An actuator of about 110 kg is slung by crane from two eyes on its motor and a strap round its barrel; this part is one eye, and it must hold the full weight alone if the other slings go slack, even when pulled sideways. It sits on a flat side of the motor housing. Two M6 threads, 12 mm deep, lie 40 mm apart along the actuator, 14 mm in from the edge where the flat drops into a corner flute. In the flute a 14 mm rod runs 7 mm behind the plane of the flat, its near side 7 mm from the edge. The hook must pass through beyond that edge. The hall is indoors, and 144 are needed a year.

The eye has to stand out over the flute, where a hook can pass behind it. A flat plate does that without a bend: S235, 6 mm thick, laser-cut, tumbled and zinc plated.

The 20 mm eye is 40 mm from the screw row, so it begins 16 mm beyond the housing's edge. The foot is 64 mm wide round the two 6.6 mm holes, and the sides taper towards the eye.

A sideways pull is the worst case. The full 1.1 kN at the eye's far edge, 50 mm out, bends the screw row, 50.8 mm wide without its two holes, with 55,000 / 305 = 180 MPa, below the 235 MPa yield. Pulled straight away from the screws, the plate sees under 10 MPa beside the eye. The corners are rounded to 6 mm to spare slings and hands.

The model, in FreeCAD:

```python
"""Lifting lug."""

import FreeCAD as App
import Part
from FreeCAD import Vector

LUG_T = 6
LUG_SCREWS = (-20, 20)
LUG_EYE = 42
CLEAR = {3: 3.2, 4: 4.5, 5: 5.5, 6: 6.6, 8: 9, 10: 11, 12: 13.5, 16: 17.5, 20: 22}


def both_sides(half):
    """An outline that is symmetric about y, from its right half going up."""
    return [*half, *[(-x, y) for x, y in reversed(half)]]


outline = both_sides([(32, -10), (32, 14), (13, LUG_EYE + 20)])
thickness = LUG_T
holes = [(20, [(0, LUG_EYE - 2)]), (CLEAR[6], [(x, 0) for x in LUG_SCREWS])]
corner = 6

points = [Vector(x, y, 0) for x, y in outline]
blank = Part.Face(Part.makePolygon(points + points[:1]))
piece = blank.extrude(Vector(0, 0, thickness))

upright = [e for e in piece.Edges if abs(e.CenterOfMass.z - thickness / 2) < 1e-6]
piece = piece.makeFillet(corner, upright)

for d, places in holes:
    for x, y in places:
        piece = piece.cut(Part.makeCylinder(d / 2, thickness + 2, Vector(x, y, -1)))

result = piece
Part.show(result)
```
